- Job: carry hard-metal rods through sintering, and carry the next tray of a stack. Soft rods copy the line of their seats.
- Datum: centre of the underside; x across, y along the rods, z up.
- Rods: 17, parallel to y, at 14 mm pitch about x = 0. Green size 5 to 12.5 mm diameter, up to 520 mm long; they shrink by about a fifth and give off wax vapour. The user's release coat lies between them and the plate.
- Spacer bars: six, 6.3 mm thick (x) and 85 mm long (y), centred at x = ±131.75 and y = 0, ±218.75. Their feet stand at z = 12.
- Below: a flat hearth, 290 by 540 mm, or six such bars at the same x and y.
- Loads: 140 N of rods; 250 N on each bar.
- Sag at most 0.15 mm; mass at most 3.5 kg.
- 1,550 °C in vacuum, hydrogen and argon; air only below 400 °C. No trapped liquids.
- 2,000 a year.

Heat, mass and straight seats together point to fine-grain graphite, milled dry from a sawn slab. The plate is sold bare; the user's release coat must be on before rods are sintered, or they take up carbon and stick.

Each rod gets a 90° V, which centres each of these diameters as it shrinks. The mouth is 13.5 mm, leaving 0.5 mm lands between grooves. A 1.5 mm root radius guards against cracks, and a 5 mm blank still clears it by 0.4 mm. Open ends release the wax vapour. Bevels of 2.5 mm keep the rib ends from chipping.

The plate is 280 by 525 mm, inside the hearth and just longer than the blanks. At 15 mm thick it keeps 8.9 mm under the grooves, sags about 0.13 mm and weighs 3.1 kg.

The bars stand in blind slots 6.5 by 87.5 mm and 3 mm deep, with 5 mm of wall outside. The corner slots run out through the ends, which saves a thin end wall. Each floor bears 250 / (6.3 × 85) = 0.5 MPa. The underside stays plain, as the face to hold and measure from.

CAD program (CadQuery, mm):

```python
"""Boat plate."""

from math import radians, tan
import cadquery as cq

WIDTH = 280
LENGTH = 525
THICKNESS = 15  # over a plain flat underside
EDGE_BREAK = 0.3  # round the outline, above and below
GROOVES = 17
PITCH = 14
GROOVE_ANGLE = 90
CREST = 0.5  # land on top of each rib
ROOT_R = 1.5  # against cracks along the groove
RIB_BEVEL = 2.5  # at 45 degrees, so that the rib ends don't chip
SLOTS_A_SIDE = 3
SLOT_LENGTH = LENGTH / 6
SLOT_WIDTH = 6.5
SLOT_DEPTH = 3
SLOT_WALL = 5
SLOT_CORNER_R = 0.8  # square corners keep a cutter's radius
MOUTH = PITCH - CREST
VEE_DEPTH = MOUTH / 2 / tan(radians(GROOVE_ANGLE / 2))  # to where the flanks would meet
RIB_SPAN = (GROOVES - 1) * PITCH  # from the first root to the last
SLOT_X = WIDTH / 2 - SLOT_WALL - SLOT_WIDTH / 2
SLOT_PITCH = (LENGTH - SLOT_LENGTH) / (SLOTS_A_SIDE - 1)

plate = (
    cq.Workplane("XY")
    .box(WIDTH, LENGTH, THICKNESS, centered=(True, True, False))
    .faces("|Z")
    .edges()
    .chamfer(EDGE_BREAK)
)

# V grooves with round roots, open at both ends to let the wax vapour out
vees = (
    cq.Sketch()
    .rarray(PITCH, 1, GROOVES, 1)
    .polygon([(-MOUTH / 2, 0), (0, -VEE_DEPTH), (MOUTH / 2, 0), (-MOUTH / 2, 0)])
    .reset()
    .vertices("<Y")
    .fillet(ROOT_R)
)
plate = plate.cut(
    cq.Workplane("XZ", origin=(0, LENGTH / 2, THICKNESS)).placeSketch(vees).extrude(LENGTH)
)

# Bevels on both ends of the ribs; the margins stay square
bevel = (
    cq.Workplane("YZ", origin=(0, LENGTH / 2, THICKNESS))
    .polyline([(0, 0), (-RIB_BEVEL, 0), (0, -RIB_BEVEL)])
    .close()
    .extrude(RIB_SPAN / 2, both=True)
)
plate = plate.cut(bevel).cut(bevel.mirror("XZ"))

# Blind spacer slots; those at the corners run out through the ends
slots = (
    cq.Sketch()
    .rarray(2 * SLOT_X, SLOT_PITCH, 2, SLOTS_A_SIDE)
    .rect(SLOT_WIDTH, SLOT_LENGTH)
    .reset()
    .vertices("not (<Y or >Y)")
    .fillet(SLOT_CORNER_R)
)
plate = plate.cut(
    cq.Workplane("XY", origin=(0, 0, THICKNESS)).placeSketch(slots).extrude(-SLOT_DEPTH)
)

result = plate
```
